A motor's terminal box is opened to connect the supply cable and must then be tight again against dust and washing water, to IP55, which is the task of the gasket under its lid. Box and lid meet on equal rims, 80 mm square outside with 7 mm corner radii and walls 3 mm thick, and on four ears, 10 mm wide, that reach 50 mm from the centre on two opposite sides. On the ears, at ±28 mm along those sides and ±45 mm outward from the centre, stand round metal stops of 7 mm diameter and 1.6 mm height, with an M4 screw through each, which the lid must touch bare for its earth; the yearly need is 3,000.

What has to be sealed is a rim only 3 mm wide, with the middle left open for wiring. The gasket is therefore a ring, 4 mm wide: it covers the wall and stands 1 mm inside it, so a small shift doesn't uncover the rim's inner edge.

The ring alone would slide about whenever the lid is off. Four tabs, 12 mm wide, hook over the stops and hold it in place. Their holes are 7.4 mm, which keeps rubber off the stops' faces, where the lid must touch metal. Each hole starts 1.3 mm outside the ring, so the ring runs on unbroken behind the screws and water that follows a thread stays outside.

Nitrile sheet of 2 mm is pressed to the stops' 1.6 mm. That is a fifth, and the gap comes back the same each time the lid is refitted. Ring, tabs and holes are one flat outline, cut by a steel-rule die.

CAD program (CadQuery, mm):

```python
"""Lid gasket."""

import cadquery as cq

RUBBER_SHEET = 2
BOX = 80
BOX_CORNER = 7
LID_SCREW = (28, 45)
LID_STOP = 7


lugs = (
    cq.Workplane("XY")
    .pushPoints([(-LID_SCREW[0], 0), (LID_SCREW[0], 0)])
    .slot2D(2 * LID_SCREW[1] + LID_STOP + 5, LID_STOP + 5, 90)
    .extrude(RUBBER_SHEET)
)

opening = (
    cq.Workplane("XY")
    .rect(BOX - 8, BOX - 8)
    .extrude(RUBBER_SHEET)
    .edges("|Z")
    .fillet(4)
)

gasket = (
    cq.Workplane("XY")
    .rect(BOX, BOX)
    .extrude(RUBBER_SHEET)
    .edges("|Z")
    .fillet(BOX_CORNER)
    .union(lugs)
    .cut(opening)
    .faces(">Z")
    .workplane(origin=(0, 0, 0))
    .rarray(2 * LID_SCREW[0], 2 * LID_SCREW[1], 2, 2)
    .hole(LID_STOP + 0.4)
)

result = gasket
```
